Please design the upright that carries the hinge of an outdoor fuse cutout. Heights are from the top face of the steel saddle that it stands on; the saddle is 30 mm wide along the insulator and 88 mm across it.

The hinge has a lug 30 mm wide that lies flat against one side of the upright, held by a single M8 bolt at a height of 35.5 mm. The lug ends 9 mm below the bolt. A sheet-metal guide goes under the same bolt on the other side. The hinge's flat underside passes over the upright at 54.5 mm.

With only one bolt, the hinge could twist; keep that under 6°. When the fuse holder drops onto its rubber stops, the hinge bends the upright with up to 21 Nm, pressing the lug's lower end against it.

One bolt and a bending load about the flat's weak direction: those two points set the shape. The post is a plain blank of mild steel, 30 × 5 mm, pierced and blanked in a die. It is welded to the saddle, and the pair is galvanised together.

The full moment acts from the lug's lower end down, clear of the bolt hole. There the section modulus is 30 × 5² / 6 = 125 mm³, so 21 Nm gives 168 N/mm² against a yield of 235.

I make the post 54 mm high, which leaves 0.5 mm under the hinge. If the hinge starts to twist, its underside lands on the post's top edge about 12.5 mm from the middle, after some 2.3°, or just under 5° with the bolt's play taken up. So the post's own end does the work of a second bolt. The hole is 8.5 mm and the corners are rounded to 2.5 mm.

The part in CadQuery (millimetres):

```python
"""Lower post."""

import cadquery as cq

M8_HOLE = 8.5
AXIS_Z = 44
SADDLE_TOP = 28
FLAT_T = 5
POST_W = 30
POST_Z = AXIS_Z + SADDLE_TOP
LOWER_BOLT_Z = 107.5
TRUNNION = cq.Vector(-183, 0, 156)
HINGE_BASE = -29.5
height = TRUNNION.z + HINGE_BASE - 0.5 - POST_Z
bolt_z = LOWER_BOLT_Z - POST_Z

flat = (
    cq.Workplane("XY")
    .box(FLAT_T, POST_W, height, centered=(True, True, False))
    .edges("|X")
    .fillet(FLAT_T / 2)
)
bolt_hole = (
    cq.Workplane("YZ")
    .center(0, bolt_z)
    .circle(M8_HOLE / 2)
    .extrude(FLAT_T, both=True)
)

result = flat.cut(bolt_hole)
```
